Two identical pieces form the magnetic core of a flyback transformer, which stores energy on each pulse. At 100,000 transformers a year, that makes 200,000.

Use the mating plane as x = 0 and the bobbin's axis as centre. The bobbin follows the ETD 29 pattern: a 10 mm round bore, flanges 21.6 mm in diameter, and 10.6 mm of length on each side of the plane. Its pin bars pass 8 mm from the axis on the board's side, so stay inside that.

The primary has 42 turns. Current is cut off at 2.15 A, 65,000 times a second, and at that limit the core must pass at least 50 W. Peak flux density must stay below 0.3 T. Keep the stray field away from the neighbouring circuits. The halves will be bonded and taped together.

At 65 kHz the core needs a low-loss ferrite, so I use MnZn, pressed along the legs, fired and ground.

The centre leg is 9.46 mm in diameter, 70 mm², and slips into the 10 mm bore. Ungapped, it would saturate long before 2.15 A. I therefore grind it 0.21 mm short on each half, a gap of 0.42 mm in all. Flux density is then µ₀ × 42 × 2.15 / 0.00042 = 0.27 T, and about 0.29 T with fringing. Inductance, with the same fringing, is 42 × 0.29 × 0.00007 / 2.15, about 0.40 mH, which passes ½ × 0.0004 × 2.15² × 65,000 = 60 W.

Only the centre leg is short. The outer legs meet, so the gap lies inside the windings and its stray field stays there.

The outer legs are hollowed to a 22.7 mm circle round the flanges and together have slightly more area than the centre. The window is 10.7 mm deep, 0.1 mm more than the bobbin needs. The piece is 9.5 mm thick and clears the pin bars.

The part in OpenSCAD (millimetres):

```openscad
// Core half, finished: the outer legs end at x = 0, and the centre leg stops air_gap / 2 short of it.
// A stock above 0 draws the blank instead: all three legs end at x = -stock,
// and the centre leg is ground by air_gap / 2 more than the outer ones.

$fn = 96;

core_l = 15.8;
core_w = 29.8;
core_t = 9.5;
core_window = 22.7;
core_window_l = 10.7;
air_gap = 0.42;
stock = 0;
eps = 0.01;

module along_x(r, h) {
    rotate([0, 90, 0]) cylinder(r = r, h = h);
}

module core() {
    difference() {
        translate([-stock, -core_w / 2, -core_t / 2])
            cube([core_l + stock, core_w, core_t]);
        translate([-stock - eps, 0, 0])
            along_x(core_window / 2, core_window_l + stock + eps);
    }
    translate([stock > 0 ? -stock : air_gap / 2, 0, 0])
        along_x(core_t / 2 - 0.02, core_window_l + 1);
}

core();
```
